The front end of a delivery box's top is yours: it closes the box there and carries the lidar. Datum: the tub's rim, and the front face of the sheet partition behind your part.

The tub's outline is 290 mm wide up to 5 mm ahead of the partition, then narrows to 200 mm at 100 mm ahead. Its corners are rounded to 14 mm, and its wall is 2.8 mm. In the middle of the front wall, a notch 72.6 mm wide and 14.8 mm deep from the rim leaves room for the lidar's seat. The box's top lies 23 mm above the rim, set in by 16 mm all round.

- Lidar, 265 g: 65 mm square, body 26 mm high, base centre 64 mm ahead and 1 mm up, tilted 20° forward. Four M3 threads in the base, 48 × 36 mm. Its dome must see all round.
- Its plug, 15 mm thick, reaches 45 mm back from the rear face, 13 mm above the base. The lead must turn down into the box, out of sight.
- A 3 mm lid lies on your part, flush with the top. Its right edge turns on an axis 123.5 mm right and 17.5 mm up, with 5.5 mm radius, and it opens by 110°. It is cut out for lidar and plug: 73 mm wide back to 30 mm ahead of the partition, then 42 mm wide to 40 mm behind it.
- Two 2.9 mm thread-forming screws come through the partition from behind, 108 mm to either side and 7 mm up, and reach 10 mm into your part.

100 robots a year, indoors, people close by.

A tilted pocket, a hollow hood and a hinge trough all face different ways. That rules out a simple mould, so the brow is printed in PA12 and painted.

It is a bevelled shell with 2.5 mm walls. A 2 mm lip reaches 5 mm down inside the tub with 0.4 mm of play and lines the two up. The top is cut 3 mm lower, so the lid lies flush.

The lidar stands in a pocket tilted by 20°, with 1 mm of play round it and a 3 mm floor. Four screws come up through that floor. The dome stays above the brow. Square to the lidar's tilted base it begins 37 mm up, and the hood behind it, 34 mm wide, ends at 25 mm. The lidar looks down by 7° at most: 80 mm back, where the hood levels out, that ray is still 37 − 80 × tan 7° = 27 mm up and the hood 24 mm, so the hood hides none of the view.

The hood covers plug and lead and runs on behind the partition, so the lead can bend down through an opening in the floor. Its walls are 2 mm, but the sloping roof thins to 1.3 mm where it levels out, and to about 1 mm along the rounded edges there. That still prints in PA12, and the hood is only a cover: don't lift the box by it. At the right, a trough leaves room for the lid's turning edge. Two lugs take screws from the partition.

CAD program (CadQuery, mm):

```python
"""Lidar brow, in the robot's coordinates: +x is its left, -y ahead, z up. The tub's rim lies at z = 307, the partition's front face at y = -135."""

import math
import cadquery as cq

SIDES = (1, -1)
WALL = 2.5
BOX_WALL = 2.8
BOX_HALF, FACE_HALF, FACE_Y, BOX_JOINT, BOX_SIDE_END, BOX_REAR = 145, 100, -235, -135, 203, 243
BROW_Z = 307
BOX_TOP = 330
BROW_BEVEL = 16
LID_REAR = 159
LID_T = 3
LID_GAP = 0.7
LIDAR = 65
LIDAR_BODY = 26
LIDAR_TILT = 20
LIDAR_AT = (0, -199, 308)
CLEARANCE = {3: 3.4, 4: 4.5, 5: 5.5}
PILOT = 2.3


def polar(r, angle, centre=(0, 0)):
    return (centre[0] + r * math.cos(math.radians(angle)), centre[1] + r * math.sin(math.radians(angle)))


BROW_SCREWS = [(s * 108, 314) for s in SIDES]
LIDAR_HOLES = [(s * 24, k * 18) for s in SIDES for k in SIDES]  # Livox Mid-360 base, 48 x 36
LIDAR_SILL, COWL_HALF, COWL_END, COWL_TOP = 292.5, 17, -96, 357.5
KNUCKLE_R = 5.5
LID_OPEN = 110
HINGE_X, HINGE_Z = BROW_BEVEL + KNUCKLE_R - BOX_HALF, BOX_TOP - KNUCKLE_R


def outline(points):
    """A closed outline through (x, y) or (x, y, corner radius)."""
    corners = [p[:2] for p in points]
    sketch = cq.Sketch().polygon([*corners, corners[0]])
    for x, y, radius in (p for p in points if len(p) > 2):
        sketch = sketch.vertices(cq.selectors.NearestToPointSelector((x, y, 0))).fillet(radius).reset()
    return sketch


def plan(half, inset=0):
    """An outline that is symmetric about x = 0, from its left half, front to rear, with its sides set in."""
    points = [*half, *((-p[0], *p[1:]) for p in reversed(half))]
    moved = []
    for a, b, c in zip(points[-1:] + points, points, points[1:] + points[:1]):
        n, m = (cq.Vector(p[1] - q[1], q[0] - p[0], 0).normalized() for p, q in ((a, b), (b, c)))
        shift = (n + m) * (inset / (1 + n.dot(m)))
        moved.append((b[0] + shift.x, b[1] + shift.y, *b[2:]))
    return outline(moved)


def block(x0, x1, y0, y1, z0, z1, plane="XY"):
    """A box between two levels of each axis of the plane."""
    return cq.Workplane(plane).transformed(offset=(x0, y0, z0)).box(x1 - x0, y1 - y0, z1 - z0, centered=False)


def box_plan(inset=0):
    return plan([(FACE_HALF, FACE_Y, 14), (BOX_HALF, BOX_JOINT - 5, 14), (BOX_HALF, BOX_SIDE_END, 14), (FACE_HALF, BOX_REAR, 14)], inset)


def box_brow(wall=0):
    top = box_plan(BROW_BEVEL - 0.3 * wall).moved(cq.Location(cq.Vector(0, 0, BOX_TOP - 2.2 * wall - BROW_Z)))
    return cq.Workplane("XY", origin=(0, 0, BROW_Z)).placeSketch(box_plan(1.2 * wall), top).loft(ruled=True)


LIDAR_PLANE = cq.Plane(
    origin=LIDAR_AT,
    xDir=(1, 0, 0),
    normal=(0, -math.sin(math.radians(LIDAR_TILT)), math.cos(math.radians(LIDAR_TILT))),
)


def hinge_trough():
    """The room in which the lid's edge turns; its outer flank is the open lid's stop. It runs out at the cheek."""
    touch = polar(KNUCKLE_R, 90 + LID_OPEN)
    front, rear, deep = BOX_JOINT - 20, LID_REAR + LID_GAP, HINGE_Z - KNUCKLE_R - 2
    side = (
        cq.Workplane("YZ", origin=(-BOX_HALF, 0, 0))
        .polyline([(front, BOX_TOP - LID_T), (BOX_JOINT - 6, deep), (rear, deep), (rear, BOX_TOP + 10), (front, BOX_TOP + 10)])
        .close()
        .extrude(BOX_HALF)
    )
    return (
        cq.Workplane("XZ", origin=(HINGE_X, rear, HINGE_Z))
        .circle(KNUCKLE_R + 0.6)
        .extrude(rear - front)
        .polyline([(0, 0), touch, polar(12, LID_OPEN, touch), (0, 12)])
        .close()
        .extrude(rear - front)
        .intersect(side)
    )


def brow_shell():
    """The bevelled top of the box, cut down to the lid's seat, with a lip that sits inside the tub."""
    rim = cq.Workplane("XY", origin=(0, 0, BROW_Z - 5))
    lip = rim.placeSketch(box_plan(BOX_WALL + 0.4)).extrude(8.5).cut(
        cq.Workplane("XY", origin=(0, 0, BROW_Z - 5)).placeSketch(box_plan(BOX_WALL + 2.4)).extrude(8.5)
    )
    return (
        box_brow()
        .cut(box_brow(WALL))
        .cut(block(-BOX_HALF, BOX_HALF, FACE_Y, LID_REAR + LID_GAP, BOX_TOP - LID_T, BOX_TOP))
        .union(lip)
    )


def brow_lug(x, z):
    return (
        cq.Workplane("XZ", origin=(x + math.copysign(12.75, x), BOX_JOINT, z))
        .rect(34.5, 9)
        .extrude(12)
        .edges("|Y")
        .fillet(4)
        .intersect(box_brow(1))
    )


def cowl(wall):
    return outline([
        (-180 - wall, BOX_TOP - LID_T - 5 * wall),
        (BOX_JOINT - wall, BOX_TOP - LID_T - 5 * wall),
        (BOX_JOINT - wall, BOX_TOP - 2 + wall),
        (COWL_END - wall, BOX_TOP - 2 + wall),
        (COWL_END - 4 - wall, COWL_TOP - wall, 5),
        (-132 - wall, COWL_TOP - wall, 20),
        (-180 - wall, 341 - 1.7 * wall),
    ])


brow = brow_shell().intersect(block(-BOX_HALF - 5, BOX_HALF + 5, FACE_Y - 5, BOX_JOINT, BROW_Z - 10, BOX_TOP + 5))

# closes the hinge's trough
brow = brow.union(
    block(-BOX_HALF, HINGE_X + 9, BOX_JOINT - 22, BOX_JOINT, HINGE_Z - 9, BOX_TOP - LID_T).intersect(box_brow(1))
)

for x, z in BROW_SCREWS:
    brow = brow.union(brow_lug(x, z))
brow = brow.cut(cq.Workplane("XZ", origin=(0, BOX_JOINT, 0)).pushPoints(BROW_SCREWS).circle(PILOT / 2).extrude(12))

# lidar's seat
side = (
    cq.Workplane("YZ", origin=(-50, 0, 0))
    .polyline([
        (FACE_Y, LIDAR_SILL),
        (-150, LIDAR_SILL),
        (-150, BOX_TOP - LID_T - 0.5),
        (FACE_Y + BROW_BEVEL, BOX_TOP - LID_T - 0.5),
        (FACE_Y + 1, BROW_Z),
        (FACE_Y, BROW_Z),
    ])
    .close()
    .extrude(100)
)
seat = block(-LIDAR / 2 - 3.5, LIDAR / 2 + 3.5, -50, LIDAR / 2 + 3.5, -3, LIDAR_BODY + 6, LIDAR_PLANE)
brow = brow.union(seat.intersect(side))

# over the lidar's plug
hood = (
    cq.Workplane("YZ", origin=(-COWL_HALF, 0, 0))
    .placeSketch(cowl(0))
    .extrude(2 * COWL_HALF)
    .edges()
    .filter(lambda e: abs(e.Center().x) > 1 and e.Center().z > BOX_TOP + 8)
    .fillet(3)
)
brow = brow.union(hood)
brow = brow.cut(cq.Workplane("YZ", origin=(2 - COWL_HALF, 0, 0)).placeSketch(cowl(2)).extrude(2 * (COWL_HALF - 2)))

brow = brow.cut(block(-LIDAR / 2 - 1, LIDAR / 2 + 1, -50, LIDAR / 2 + 1, 0, 50, LIDAR_PLANE))
brow = brow.cut(block(2 - COWL_HALF, COWL_HALF - 2, 24, 40, -4, 1, LIDAR_PLANE))  # the plug's lead goes down here
brow = brow.cut(
    cq.Workplane(LIDAR_PLANE).workplane(offset=-4).pushPoints(LIDAR_HOLES).circle(CLEARANCE[3] / 2).extrude(5)
)
brow = brow.cut(hinge_trough())

result = brow
```
